The thigh of an exoskeleton is a carbon tube, and its upper end has to unscrew from the hip drive. Design the end piece that makes this joint.

The tube is 30 mm deep fore and aft and 20 mm wide, with a 2 mm wall and inner corners of 1 mm radius. It must not be drilled. The drive ends in a clevis that is 52 mm long fore and aft. Heights here are given with the leg upside down, so that the clevis's slot opens upward. Its slot is 14 mm wide and 16 mm deep from the rim, with 0.5 mm chamfers along its mouth and cheeks 6 mm thick. Two M5 countersunk screws cross the slot at ±16 mm from the middle, 7.5 mm below the rim, and can pull the cheeks in slightly. Tube and slot share one centre line, and the tube's end may stand up to 5 mm above the rim.

The joint carries up to 53 N m fore and aft, reversing at every step. It is taken apart for service, indoors. Mass on the leg counts. Four a year are needed.

A tube that may not be drilled leaves bonding, so the upper half is a plug glued inside it. At 25.7 × 15.7 mm it leaves 0.15 mm for glue all round, over a length of 32 mm. A pocket 10 mm in diameter and 26 mm deep lightens it. Bending there is 53 N m × 12.85 mm / 21,700 mm⁴ = 31 MPa.

Below sits a blade 46 mm long and 13.98 mm thick, fitted to its own clevis with at most 0.02 mm of play. It slips into the 14 mm slot, and the screws then draw the cheeks onto it. The torque comes on the two screws as a couple: 53 / 0.032 = 1.7 kN each. Their holes in the blade are 5.5 mm, so only the cheeks' grip can hold this without play, and that calls for the close fit. With 0.1 mm of play, about 3.5 kN of the 7 kN that an M5 screw of class 10.9 pulls would go into bending the cheeks in by 0.05 mm each. The rest would grip with 2 × 0.15 × 3.5 = 1.05 kN, and the blade could shift by up to 0.25 mm each way when the torque reverses. With 0.02 mm the cheeks take only 0.7 kN, and with class 10.9 screws tightened to 7 kN the grip is 2 × 0.15 × 6.3 = 1.9 kN, just above the 1.7 kN needed. The blade ends 0.15 mm short of the slot's floor, so that it never bottoms.

Between the two, a 3 mm collar, 46 mm long, rests on the edges of the clevis's rim, 0.35 mm on each side beyond the chamfers, and gives the tube's two narrow walls a seat. Milling 7075-T6 flat bar in three set-ups makes it in one piece.

CAD program (CadQuery, mm):

```python
"""Hip tang, upside down as worn: z points down the thigh, and z = 0 is the clevis's rim."""

import cadquery as cq

CLEAR = {3: 3.4, 4: 4.5, 5: 5.5, 6: 6.6}
GLUE_GAP = 0.15


def grid_of(xs, ys):
    return [(x, y) for y in ys for x in xs]


def both(value):
    return -value, value


SPAR, SPAR_WALL, PLUG_H, PLUG_POCKET = (30, 20, 3), 2, 32, (10, 26)  # depth, width, corner radius; the pocket's diameter and depth
PLUG = SPAR[0] - 2 * (SPAR_WALL + GLUE_GAP), SPAR[1] - 2 * (SPAR_WALL + GLUE_GAP), 2
COLLAR_H = 3
TANG_R = 2
CLEVIS_H = 25
CLEVIS_ROOF = 9
CLEVIS_GAP = 14
CLEVIS_BOLTS = grid_of(both(16), [17.5])
CLEVIS_PLAY = 0.02  # at most: each blade is fitted to its own clevis, whose screws draw the cheeks onto it
HIP_BLADE = (46, CLEVIS_GAP - CLEVIS_PLAY, CLEVIS_H - CLEVIS_ROOF - GLUE_GAP)


def plug_on(z):
    """The plug that is bonded into a link's tube."""
    length, width, radius = PLUG
    return (
        cq.Workplane("XY", origin=(0, 0, z))
        .rect(length, width)
        .extrude(PLUG_H)
        .edges("|Z")
        .fillet(radius)
        .faces(">Z")
        .chamfer(1)
        .faces(">Z")
        .workplane(origin=(0, 0, z + PLUG_H))
        .hole(*PLUG_POCKET)
    )


def tang(blade, y):
    """Plug, collar and blade, with the collar's seat at z = 0 and the blade's middle at y."""
    length, thick, height = blade
    collar = cq.Workplane("XY").rect(length, PLUG[1]).extrude(COLLAR_H).edges("|Z").fillet(TANG_R)
    tongue = cq.Workplane("XY").center(0, y).rect(length, thick).extrude(-height).edges("|Z").fillet(TANG_R)
    return collar.union(plug_on(COLLAR_H)).union(tongue)


HIP_TANG_BOLTS = (
    cq.Workplane("XZ", origin=(0, 0, -CLEVIS_H))
    .pushPoints(CLEVIS_BOLTS)
    .circle(CLEAR[5] / 2)
    .extrude(HIP_BLADE[1], both=True)
)

result = tang(HIP_BLADE, 0).cut(HIP_TANG_BOLTS)
```
